We need a small mount for the airspeed tube on the drone's nose. The tube is aluminium, 6 mm outside and 4 mm inside, and 150 mm long. It stands 120 mm out from the nose and 30 mm into it, where a hose is pushed on.

The nose ends in a flat face about 30 mm across, in a polycarbonate shell 1.5 mm thick, which we can drill to suit. The canopy lifts off along a level seam across this face, 7 mm above the tube's axis, and the mount must stay below it. The tube must point straight ahead; below the seam the face leans back 2° toward its foot, for the mould. Someone will knock it on the ground: allow 20 N sideways at the tip. It flies in rain and should disturb the air little. The mount and tube are bonded in for good. 100 a year.

A knock of 20 N at 120 mm puts 2.4 N m on the nose, too much for a thin shell to take through a 6 mm hole. So the mount spreads it over a collar and grips the tube over a long bore.

The collar alone is not enough. Take the face as a 30 mm plate held at its rim, with a 13 mm boss (factor 0.68): the shell bends at the collar's edge with 3 x 2400 / (π x 6.5 x 1.5²) x 0.68 = 107 MPa, and polycarbonate yields near 60. The seam close above makes it worse. So I have the nose filled behind the face with thickened epoxy as the mount is bonded in, 8.5 mm deep round the spigot, up to the spigot's top and at least 60 mm wide. Across that width the knock is a pull and a push of 40 N, which the curved shell round the face can take. The canopy's foam seal reaches 5 mm below the seam, and the filling ends 2.5 mm below it. So I ask the seal's designer to cut 2.5 mm from its underside over the filling.

It is round throughout, so I turn it from 6061 bar in two chuckings. A 9 mm spigot, 10 mm long, passes through the shell, and a 13 mm collar, 3 mm thick, seats on the flat face, 0.5 mm short of the seam. Left to the leaning face, the tube would droop 2°, or 4 mm at its tip. So a jig holds it level while the glue sets, and the glue fills the wedge under the collar, up to 0.5 mm thick.

Ahead of the collar the body tapers to 8.4 mm at 22 mm from the face. That smooths the air's path and leaves 1.15 mm of wall at the tip. The 6.1 mm bore leaves 0.05 mm round the tube for glue over 32 mm. The tube's last 20 mm stay free for the hose.

The model, in FreeCAD, has the turned mount alone; the epoxy filling behind the face and the wedge of glue under the collar take their shape in the nose:

```python
"""Probe bush."""

import FreeCAD as App
import Part
from FreeCAD import Vector

BUSH_D, BUSH_TIP, BUSH_BORE, BUSH_L, BUSH_COLLAR, BUSH_SPIGOT = 13, 8.4, 6.1, 22, 3, (9, 10)  # the probe's bush


def turned(*points):
    """A solid of revolution about z, through (radius, z) points."""
    outline = Part.makePolygon([Vector(r, 0, z) for r, z in points + points[:1]])
    return Part.Face(outline).revolve(Vector(0, 0, 0), Vector(0, 0, 1), 360)


# Bonded in with thickened epoxy, which fills the nose behind the face to the spigot's end and top, at least 60 mm wide
d, length = BUSH_SPIGOT
bore = BUSH_BORE / 2

result = turned((bore, -length), (d / 2 - 0.5, -length), (d / 2, 0.5 - length), (d / 2, 0), (BUSH_D / 2, 0), (BUSH_D / 2, BUSH_COLLAR), (BUSH_TIP / 2, BUSH_L), (bore, BUSH_L))
Part.show(result)
```
